Close the top of a moulded electrical box on a pump motor. Take the centre of the box's rim as datum.

The rim is 176 × 112 outside, with corners of radius 4. Four screw posts end level with it at (±83, ±51); their pilot holes take 4 mm tapping screws. Inside, a round capacitor lies along the box at y 22, from x 17 to 77, and its clip rises 8.1 above the rim. A flat capacitor beside it, from x 23 to 81 and y -46 to -2, rises 2.5 above the rim. The motor's flange plate stands 94 from the datum at one end.

Drips and oily hands must not reach the 115 V parts. Service staff take the cover off to change capacitors. It has to meet the same flame class as the box, V0. 2,400 a year.

A capacitor that stands 8.1 above the rim sets the shape. A flat cover deep enough for it would be tall all over, so I keep the edge low and raise only the middle. The inside is 4.5 above the rim near the edges, 2 clear of the flat capacitor, and 9 under the crown, 0.9 clear of the clip. The crown leaves out the corners, where the screw heads need a flat seat.

Outside it measures 182 × 118, 3 clear of the motor's plate. The edge hangs 2 below the rim with a gap of 0.3 to 0.4 all round, so drips run off outside the box. Bosses of 8 mm reach down to the box's posts and take the screws' force, so the roof is not bent when they are tightened.

It is injection moulded in PC-ABS V0, about 2.5 thick, with 2° of draft at the edge and 12° at the crown. Four shallow notches mark each end of the crown. The wall there is about 3 behind the notches and 5 between them, so sink marks may show.

The model, in CadQuery:

```python
"""Lid. z = 0 is the level of the box's rim, where the bosses stand on the box's posts."""

import cadquery as cq

CLEAR = {3: 3.4, 4: 4.5, 5: 5.5, 6: 6.6, 8: 9}


def pair(*spots):
    return [(side * a, b) for a, b in spots for side in (-1, 1)]


def grid(da, db, a=0, b=0):
    return [(a + i * da / 2, b + j * db / 2) for i in (-1, 1) for j in (-1, 1)]


BOX_L = 176
BOX_W = 112
BOX_WALL = 2.5
LID_RIM, LID_H, LID_CROWN, LID_SCREWS = 3, 9, 4.5, grid(166, 102)


def level(z):
    return cq.Workplane("XY", origin=(0, 0, z))


def down(z):
    """A workplane at height z that faces down."""
    return level(z).workplane(invert=True)


def rounded(w, h, r):
    return cq.Sketch().rect(w, h).vertices().fillet(r).reset()


def notched(w, h, notch, r):
    """A rectangle that leaves room for the screws at its corners."""
    return (
        cq.Sketch()
        .rect(w, h)
        .push(LID_SCREWS)
        .face(rounded(notch, notch, r), mode="s")
        .reset()
    )


length, width, top = BOX_L + 2 * LID_RIM, BOX_W + 2 * LID_RIM, LID_H - 2

# Rim plate and raised crown
body = level(-2).placeSketch(rounded(length, width, 4)).extrude(LID_H, taper=2)
crown = (
    level(top)
    .placeSketch(notched(length - 12, width - 12, 20, 5))
    .extrude(LID_CROWN, taper=12)
)
body = body.union(crown)

# Grip notches in the ends of the crown
notches = (
    down(top + LID_CROWN)
    .pushPoints(pair(*[(length / 2 - 6, y) for y in (-27, -9, 9, 27)]))
    .rect(5, 12)
    .extrude(LID_CROWN, taper=8)
)
body = body.cut(notches)

# Room for the box's rim
cavity = (
    level(-2)
    .placeSketch(rounded(BOX_L + 0.8, BOX_W + 0.8, 4))
    .extrude(LID_H - BOX_WALL, taper=2)
    .faces(">Z")
    .edges()
    .fillet(1)
)
body = body.cut(cavity)

# Screw bosses
bosses = down(top - 1).pushPoints(LID_SCREWS).circle(8 / 2).extrude(top - 1, taper=2)
body = body.union(bosses)

# Hollow under the crown
hollow = (
    level(top - BOX_WALL)
    .placeSketch(notched(length - 21, width - 16, 24, 7))
    .extrude(LID_CROWN, taper=12)
)
body = body.cut(hollow)

# Screw holes
holes = (
    down(top)
    .pushPoints(LID_SCREWS)
    .circle((CLEAR[4] + 0.2) / 2)
    .extrude(top, taper=1)
)
result = body.cut(holes)
```
